Three lit push buttons on a control console need a label plate that names them.

Take the middle button's centre as datum. The others are 39 mm to its left and right. Each has a 22 mm threaded neck that needs a 22.3 mm hole, and a 30 mm rim on top; it is tightened from behind against the console's flat metal face. A keypad begins 72 mm to the left and a joystick's base 73 mm to the right. The flat face ends 41 mm behind the datum and 49 mm in front of it. The names are read from the front, so they belong on that side of the buttons.

Gloved hands brush over the plate, and it is wiped with isopropanol. One goes on each machine, 120 a year.

The button rims can clamp a thin plate against the console, so it needs no screws or glue of its own. Three 22.3 mm holes at 39 mm pitch also set it straight.

I make it 122 x 60 mm. Sideways it ends 61 mm from the middle button, which leaves 11 mm to the keypad and 12 mm to the joystick. The holes lie 4 mm behind the plate's middle. In front of the rims this leaves a strip 19 mm wide for the names, against 11 mm behind them.

The sheet is 0.5 mm thick, so gloves don't catch on its edge, and the corners are rounded to 5 mm. 5052 aluminium doesn't rust if the paint is scratched. Laser cutting suits 120 a year, as a blanking tool would cost more than it saves. Black paint gives the names a dark ground.

A blank plate would name none of the buttons, and gloves and isopropanol could wipe off printed names. So after painting, a marking laser burns each name through the paint to the bare aluminium. The letters are 4 mm high, and each name is centred 24.5 mm in front of its button, which is the middle of the front strip. A name is at most 35 mm long, which at 39 mm pitch leaves 4 mm or more to the next.

The wording is still open, as the brief doesn't say what the buttons are called. The lead engineer must settle the three names before any plate is marked; until then it names nothing.

The part in FreeCAD (millimetres):

```python
"""Legend plate. The origin is the middle of its underside, 4 mm in front of the middle button's centre; y points to the rear."""

import FreeCAD as App
import Part
from FreeCAD import Vector

BUTTON_HOLE = 22.3
LEGEND_T = 0.5
BUTTON_PITCH = 39

LENGTH = 122
WIDTH = 60

plate = Part.makeBox(LENGTH, WIDTH, LEGEND_T, Vector(-LENGTH / 2, -WIDTH / 2, 0))
corners = [e for e in plate.Edges if e.BoundBox.ZLength > LEGEND_T / 2]
plate = plate.makeFillet(5, corners)

holes = [
    Part.makeCylinder(BUTTON_HOLE / 2, LEGEND_T, Vector(x, 4, 0))
    for x in (-BUTTON_PITCH, 0, BUTTON_PITCH)
]
# The names have no depth to draw: after painting, a laser burns them through the paint,
# 4 high and at most 35 long, centred in front of each hole at y = -20.5
result = plate.cut(holes)
Part.show(result)
```
